A benchtop UV curing unit has a chamber framed by rails and closed by a hinged sheet lid. This part fills the top between rails and lid. Distances run forward from the lid's hinge axis and sideways from the middle.
- Rails: inner faces 447 mm forward and 267 mm to each side. The part's top lies flush with theirs.
- Support: a flat frame 3 mm below that level, reached from underneath through the chamber. It has four 5 mm holes, countersunk on top, 77 and 367 mm forward and 230 mm to each side.
- Foam: a strip 4 mm high stands on that frame. Its outer faces are 424 mm forward and 211.75 mm to each side. The shut lid squeezes it to 3 mm in front.
- Lid: edges 427 mm forward and 215.8 mm to each side. Its front edge lands on this part, with about 1 kg of lid behind it.
- Hinge: 22 mm round, across the full width at the rear.
- No screw heads on top, where hands and film frames pass.
- 40 a year.

The lid needs a firm landing just outside the foam, so this is one flat U, open towards the hinge. It is laser cut from 3 mm 5052 sheet and powder coated. The 3 mm fills the step from frame to rail top, and it also sets the foam's squeeze, because the lid stops on the deck.

The opening ends 425 mm forward and 213 mm to each side. That leaves the foam 1 mm free in front and 1.25 mm at the sides, while the lid still laps the deck by 2 and 2.8 mm. Outside, 0.8 mm to the rails leaves room for the coating and for a frame that is slightly out of square. The rear ends stop 0.5 mm short of the round hinge.

There are no holes. Four M4 studs welded underneath, in line with the frame's holes, hold the deck, and 5052 welds well. The two outer front corners have a 1.5 mm radius.

The part in build123d (millimetres):

```python
"""Deck. +x runs forward, from an origin 117 mm in front of the lid's hinge axis; z = 0 is the underside."""

from build123d import *

IN_X, IN_Y = 330, 267  # half the room between the rails
DECK_T, DECK_GAP, DECK_REAR, DECK_OPEN_X, DECK_OPEN_Y = 3, 0.8, -105.5, 308, 213


def horseshoe(out_x, out_y, in_x, in_y):
    with BuildSketch(mode=Mode.PRIVATE) as outline:
        half = [(in_x, -in_y), (DECK_REAR, -in_y), (DECK_REAR, -out_y), (out_x, -out_y)]
        Polygon(*half, *[(x, -y) for x, y in reversed(half)], align=None)
        fillet(outline.vertices().group_by(Axis.X)[-1], 1.5)
    return outline.sketch


with BuildPart() as deck:
    extrude(horseshoe(IN_X - DECK_GAP, IN_Y - DECK_GAP, DECK_OPEN_X, DECK_OPEN_Y), DECK_T)

result = deck.part
```
